A small gear motor turns a robot's sensor head through one pair of gears; this is the driving one. Distances run from the motor's mounting face along its shaft.

- Shaft: 3 mm, 2.5 mm over its flat, ending at 10 mm.
- Mating gear: 48 teeth, module 0.5, 20° pressure angle, profile shift −0.3, on 16 mm centres. Its teeth lie from 4 to 7.5 mm.
- The motor's screw heads, 4.5 mm either side of the shaft, reach out to 2.9 mm.
- Torque 0.067 N m at most, 50 rpm, both directions.
- It must come to the right height without a gauge and come off with a hand key.
- Runs dry in classroom dust.
- One per robot, 20 robots a year.

The centres fix the count: 2 × 16 / 0.5 − 48 = 16 teeth. The mating gear's shift of −0.3 asks for +0.3 here, which also keeps so small a pinion from being undercut. The tip diameter comes to 9.3 mm.

At 0.067 N m the tooth force is 17 N on a 4 mm radius. Over 3.5 mm of face that is about 32 MPa at the root, which free-cutting brass carries. It is turned and reamed in one chucking, then hobbed.

The hub is 7 mm across, just under the 7.05 mm root circle, so the hob runs out over it. It points away from the motor, clear of the screw heads. The 3 mm bore is blind and 6 mm deep. Its floor stops on the shaft's end and so sets the teeth at 4 mm. An M2 set screw in the hub bears on the flat.

CAD program (CadQuery, mm):

```python
"""Pinion. Its hub hangs below the teeth, with an M2 set screw.

z = 0 is the teeth's far face, 7.5 mm from the motor's mounting face, and z points back to the motor.
TEETH_Z and N20_FACE are heights above the ground in the robot, where the motor's shaft points down.
"""

import math
import cadquery as cq

MODULE = 0.5
PINION_TEETH = 16
TOOTH_SHIFT = 0.3
BACKLASH = 0.06
TEETH_Z, TEETH_W = 50, 3.5
PINION_HUB_D, PINION_HUB, PINION_SCREW = 7, 4, -1.3
N20_FACE = 57.5
N20_SHAFT = 3
N20_REACH = 10
PINION_BORE = TEETH_Z + TEETH_W - (N20_FACE - N20_REACH)  # its flat floor stops on the shaft's end


def polar(r, angle):
    return r * math.cos(math.radians(angle)), r * math.sin(math.radians(angle))


def tip_radius(teeth, shift):
    return MODULE * (teeth / 2 + 1 + shift)


def tooth_outline(teeth, shift):
    """Involute teeth of 20 degrees, one of them on +x."""
    pressure = math.radians(20)
    pitch_r, tip = MODULE * teeth / 2, tip_radius(teeth, shift)
    base, root = pitch_r * math.cos(pressure), tip - 2.25 * MODULE
    involute = lambda a: math.tan(a) - a
    thick = MODULE * (math.pi / 2 + 2 * shift * math.tan(pressure)) - BACKLASH
    half = lambda r: math.degrees(thick / 2 / pitch_r + involute(pressure) - involute(math.acos(min(base / r, 1))))
    start = max(base, root + 0.05)
    radii = (start, (start + tip) / 2, tip)
    outline = cq.Workplane("XY").moveTo(*polar(start, -half(start)))
    for k in range(teeth):
        turn, after = 360 * k / teeth, 360 * (k + 1) / teeth
        rise, fall = [polar(r, turn - half(r)) for r in radii], [polar(r, turn + half(r)) for r in radii[::-1]]
        outline = (
            outline.threePointArc(rise[1], rise[2])
            .lineTo(*fall[0])
            .threePointArc(fall[1], fall[2])
            .lineTo(*polar(root, turn + half(start)))
            .lineTo(*polar(root, after - half(start)))
            .lineTo(*polar(start, after - half(start)))
        )
    return outline.close()


hub = cq.Workplane("XY").circle(PINION_HUB_D / 2).extrude(-PINION_HUB)
screw = cq.Workplane("YZ", origin=(0, 0, PINION_SCREW)).circle(1).extrude(PINION_HUB_D)

pinion = (
    tooth_outline(PINION_TEETH, TOOTH_SHIFT)
    .extrude(TEETH_W)
    .union(hub)
    .faces(">Z")
    .workplane(origin=(0, 0, TEETH_W))
    .cskHole(N20_SHAFT, N20_SHAFT + 0.6, 90, depth=PINION_BORE)
    .cut(screw)
)

result = pinion
```
